At each end of a linear module a foam buffer catches the carriage if it overruns. This part carries the buffer and passes the blow to the module's end head. Heights are from the channel floor.

- Channel: 56 mm wide at its narrowest, open above through a 42 mm slot. Belt teeth run 45.8 mm up.
- Floor: 9 mm thick, with two M5 threads 32 mm apart, 11 mm from the channel's end. An empty groove along its middle, 4 mm deep and 18 mm wide at its mouth, makes room for the buffer, which reaches 0.5 mm below the floor.
- Head behind: a flat face with a window 52 mm wide, taller than the channel. At one end of the module a slot also crosses that face from 4.9 to 25.2 mm up.
- Buffer: 45 mm diameter, M8 stud 20 mm long, axis 22 mm up.
- Blow: up to 11.5 kN along the module.
- Room along the module: 25 mm.
- Yearly need: 1,600.

What settles the width is the window behind: the block must be wider than 52 mm to bear on the head, yet pass a 56 mm channel. At 55 mm it overlaps 1.5 mm on each side.

Height helps too. At 45 mm it stays 0.8 mm under the belt's teeth. Where the slot interrupts the face, 24.7 mm of height remain, so 11.5 kN presses on 2 × 1.5 × 24.7 = 74 mm² with 155 MPa on average. The share is uneven, though. The buffer pushes 22 mm up, between bearing faces whose middles are 2.4 and 35.1 mm up, so the lower ones take 11.5 × 13.1 / 32.7 = 4.6 kN on 2 × 1.5 × 4.9 = 14.7 mm², which is 313 MPa. That is well past the yield of an aluminium head, so a full crash will dent it there. Check the head after one, and replace it if it is dented.

The M5 screws only locate the block. Deep counterbores leave 12 mm under their heads, so short screws do, and a key reaches them through the slot before the belt is in. The M8 thread runs through the 22 mm length and takes the whole stud.

It is a plain rectangle, so I saw it from 6061-T6 flat bar, then counterbore, tap and anodise it.

The model, in CadQuery:

```python
"""Stop block. Wider than the window of the head behind it, which takes the blow."""

import cadquery as cq

CLEAR = {3: 3.4, 4: 4.5, 5: 5.5, 6: 6.6, 8: 9}
COUNTERBORE = {3: 6.2, 4: 7.8, 5: 9.5, 6: 11, 8: 14}
STOP = dict(long=22, wide=55, high=45, bolt=16, grip=12, buffer_z=22)
X_BUFFER = dict(stud=8)
BOTH = (-1, 1)

result = (
    cq.Workplane("XY")
    .box(STOP["long"], STOP["wide"], STOP["high"], centered=(True, True, False))
    .faces(">Z")
    .workplane(origin=(0, 0, 0))
    .pushPoints([(0, side * STOP["bolt"]) for side in BOTH])
    .cboreHole(CLEAR[5], COUNTERBORE[5], STOP["high"] - STOP["grip"])
    .faces(">X")
    .workplane(origin=(0, 0, STOP["buffer_z"]))
    .hole(X_BUFFER["stud"])
)
```
